- This rib stands near the root of a drone's detachable outer wing. It holds the wing's shape and anchors the rear locating pin.
- Datum: axis of the carbon spar (20 mm) in the rib's plane; x aft, z up.
- The chord line lies at z = -4.5, from x = -135 to 215. Aerofoil 12.8% thick, 2.2% camber, under 0.5 mm skins that are bonded on.
- A 24.9 mm joiner tube passes at x = -34, z = 1.8, tilted 2.8 degrees to the rib's normal.
- The 10 mm pin ends at x = 128, z = -2.4, with the same tilt. Its tongue is 6 mm wide, 10 mm high and 2.8 mm long. A screw with a 12 mm washer draws it up from the other side.
- The aileron's 2.5 mm hinge wire passes at x = 140, z = 0.5 and is locked here by a collar.
- A servo lead passes near x = 50.
- The pin presses with 30 N and pulls with 40 N.
- 200 a year.

The pin must neither turn nor pull out, and the rib does both jobs with one slot. It measures 6.1 × 10.4 mm and fits the tongue, not the round pin. The pin's shoulders stop on one face and the washer on the other. The rib is 3 mm thick and the tongue 2.8 mm long, so the screw clamps plywood and not the tongue's end.

Laser-cut aircraft plywood suits a flat part with many openings, and it glues well to skins and tubes. The outline is 0.62 mm inside the aerofoil, for skin and glue, and stops 12 mm before the trailing edge.

The spar's hole is 20.16 mm, a close glue fit. The joiner's is 25.2 mm, because the tube passes at 2.8 degrees. The hinge wire's hole is reamed to 2.55 mm.

Two windows save weight, one ahead of the joiner and one behind the spar. The servo lead goes through the rear one.

The model, in CadQuery:

```python
"""Outer rib 2. The spar's axis, the brief's datum, lies here at x = 662, z = 4.5; z = 0 is the chord line."""

import math
import cadquery as cq

WING_SKIN = 0.5
RIB = 3
GLUE = 0.12
WING_FOIL = (0.128, 0.022)
EDGE = 1.3
SPAR_X = 628
DIHEDRAL = 2.8
OUTER_SPAN = 1020
OUTER = ((0, 522, 877), (OUTER_SPAN, 602, 877), WING_FOIL)
SPAR_Z = 9.5
JOINER_D = 24.9
REAR_X = 790
REAR_Z = 5.3
PIN_D = 10
TONGUE = 6
OUTER_SPAR_X, OUTER_SPAR_Z, OUTER_SPAR_D = 662, 4.5, 20
HINGE_X = 802
HINGE_Z = 5
HINGE_BORE = 2.55
WEB_X = 788.5


def station(panel, span):
    """Leading edge, trailing edge and aerofoil of a straight-tapered panel at that span."""
    a, b, foil = panel
    t = (span - a[0]) / (b[0] - a[0])
    return a[1] + t * (b[1] - a[1]), a[2] + t * (b[2] - a[2]), foil


def height(place, x, side):
    """The height of an aerofoil's upper (side 1) or lower (side -1) surface over its chord."""
    lead, trail, (thick, camber) = place
    u = max((x - lead) / (trail - lead), 0)
    half = 5 * thick * (0.2969 * u ** 0.5 - 0.126 * u - 0.3516 * u ** 2 + 0.2843 * u ** 3 - 0.1036 * u ** 4) * (1 - 0.1 * u)
    return (trail - lead) * (side * half + 4 * camber * u * (1 - u)) + side * EDGE * u


def flank(place, side, inset, end):
    """Points of one surface from the nose to x = end, moved inward by inset."""
    lead = place[0]

    def point(x):
        dx, dz = 0.002, height(place, x + 0.001, side) - height(place, x - 0.001, side)
        shift = side * inset / math.hypot(dx, dz)
        return x + dz * shift, height(place, x, side) - dx * shift

    shares = [1 - math.cos(math.pi * k / 36) for k in range(1, 19)]
    return [(lead + inset, 0)] + [point(lead + (end - lead) * share) for share in shares]


def rib_window(panel, span, start, end, margin=5.5):
    place = station(panel, span)
    corners = [(x, height(place, x, side) - side * margin) for x, side in ((start, -1), (end, -1), (end, 1), (start, 1))]
    return cq.Workplane("XZ", origin=(0, RIB, 0)).polyline(corners).close().extrude(2 * RIB).edges("|Y").fillet(3)


def level(z, span):
    """Where a level line from the inner wing, z over its chord, meets an outer rib."""
    return (z - span * math.sin(math.radians(DIHEDRAL))) / math.cos(math.radians(DIHEDRAL))


span = 65
lead, trail, _ = station(OUTER, span)
upper, lower = (flank(station(OUTER, span + RIB / 2), side, WING_SKIN + GLUE, trail - 12) for side in (1, -1))

rib = (
    cq.Workplane("XZ")
    .spline(upper, parameters=list(range(len(upper))))
    .lineTo(*lower[-1])
    .spline(lower[::-1], parameters=list(range(len(lower))))
    .close()
    .pushPoints([(OUTER_SPAR_X, OUTER_SPAR_Z)])
    .circle((OUTER_SPAR_D + 0.16) / 2)
    .pushPoints([(SPAR_X, level(SPAR_Z, span))])
    .circle((JOINER_D + 0.3) / 2)
    .pushPoints([(REAR_X, level(REAR_Z, span))])
    .rect(TONGUE + 0.1, PIN_D + 0.4)
    .pushPoints([(HINGE_X, HINGE_Z)])
    .circle(HINGE_BORE / 2)
    .extrude(RIB / 2, both=True)
)

nose_end = SPAR_X - 4 - 20
result = (
    rib
    .cut(rib_window(OUTER, span, OUTER_SPAR_X + 20, WEB_X - 22))
    .cut(rib_window(OUTER, span, lead + 24, nose_end, 6.5))
)
```
